- Sets the speed of a laboratory instrument by turning a potentiometer through 270°.
- Datum: panel face, on the shaft's axis.
- Shaft: 6 mm across, ending 9.5 mm above the panel. A flat 1.5 mm from the axis covers its upper 7 mm; at mid-turn it faces the dial's middle mark.
- Dial: printed marks start 7.5 mm from the axis and must stay visible. The setting must be readable from above.
- A second knob stands 25 mm away, and fingers need to get between them.
- Load: finger torque only, often with wet gloves.
- It must come off for service and must not rub on the panel.
- Volume: 250 a year, with no budget for a mould.

Marks from 7.5 mm outward and a neighbour at 25 mm call for a slim, tall knob. I make it 11.5 mm across at the foot, 9 mm at the top and 17 mm high. That leaves 13.5 mm between two knobs of this size.

Without a mould, turning from aluminium bar is the direct way; black anodising finishes it. Six flutes, 0.3 mm deep and following the taper, are milled for wet gloves. A fine groove runs round near the top.

The bore is 6 mm wide and 9 mm deep. With the shaft at its bottom, the knob's foot stays 0.5 mm above the panel. An M3 set screw 4 mm up presses on the shaft's flat, so the knob cannot slip and comes off with one key. It enters between two flutes, where the wall is about 2.5 mm thick.

A V-groove across the top, from centre to edge on the screw's side, shows the setting.

CAD program (CadQuery, mm):

```python
"""Speed knob; z = 0 is its foot, 0.5 mm above the panel face."""

import math
import cadquery as cq

LEAD_IN = 0.4
POT_SPINDLE = 6
KNOB_D = 11.5
KNOB_TOP_D = 9
KNOB_H = 17
KNOB_BORE = 9
KNOB_SCREW_Z = 4
KNOB_TAPER = math.degrees(math.atan((KNOB_D - KNOB_TOP_D) / 2 / KNOB_H))
FLUTES, FLUTE_D, FLUTE_DEPTH = 6, 5, 0.3
CAP_SEAM_Z, CAP_SEAM_W, CAP_SEAM_D = 15.5, 0.5, 8.8
POINTER = (0.8, 0.4)

FLUTE_R = (KNOB_D + FLUTE_D) / 2 - FLUTE_DEPTH  # of a flute's axis, at the knob's foot
spindle = POT_SPINDLE

knob = (
    cq.Workplane("XZ")
    .polyline([(0, 0), (KNOB_D / 2, 0), (KNOB_TOP_D / 2, KNOB_H), (0, KNOB_H)])
    .close()
    .revolve(360, (0, 0, 0), (0, 1, 0))
    .faces(">Z")
    .edges()
    .chamfer(LEAD_IN)
)

cap_seam = (
    cq.Workplane("XY", origin=(0, 0, CAP_SEAM_Z))
    .circle(KNOB_D)
    .circle(CAP_SEAM_D / 2)
    .extrude(CAP_SEAM_W)
)
knob = knob.cut(cap_seam)

flute = (
    cq.Workplane("XY")
    .circle(FLUTE_D / 2)
    .extrude(3 * KNOB_H / 2, both=True)
    .rotate((0, 0, 0), (0, 1, 0), -KNOB_TAPER)
    .translate((FLUTE_R, 0, 0))
)
for i in range(FLUTES):
    knob = knob.cut(flute.rotate((0, 0, 0), (0, 0, 1), i * 360 / FLUTES))

spindle_bore = (
    cq.Workplane("XZ")
    .polyline([
        (0, 0),
        (spindle / 2 + LEAD_IN, 0),
        (spindle / 2, LEAD_IN),
        (spindle / 2, KNOB_BORE),
        (0, KNOB_BORE),
    ])
    .close()
    .revolve(360, (0, 0, 0), (0, 1, 0))
)
screw_hole = (
    cq.Workplane("XZ", origin=(0, KNOB_D / 2, KNOB_SCREW_Z))
    .circle(3 / 2)
    .extrude(KNOB_D / 2)
)
pointer = (
    cq.Workplane("XZ", origin=(0, KNOB_D / 2, 0))
    .polyline([(-POINTER[0] / 2, KNOB_H), (0, KNOB_H - POINTER[1]), (POINTER[0] / 2, KNOB_H)])
    .close()
    .extrude(KNOB_D / 2)
)

result = knob.cut(spindle_bore).cut(screw_hole).cut(pointer)
```
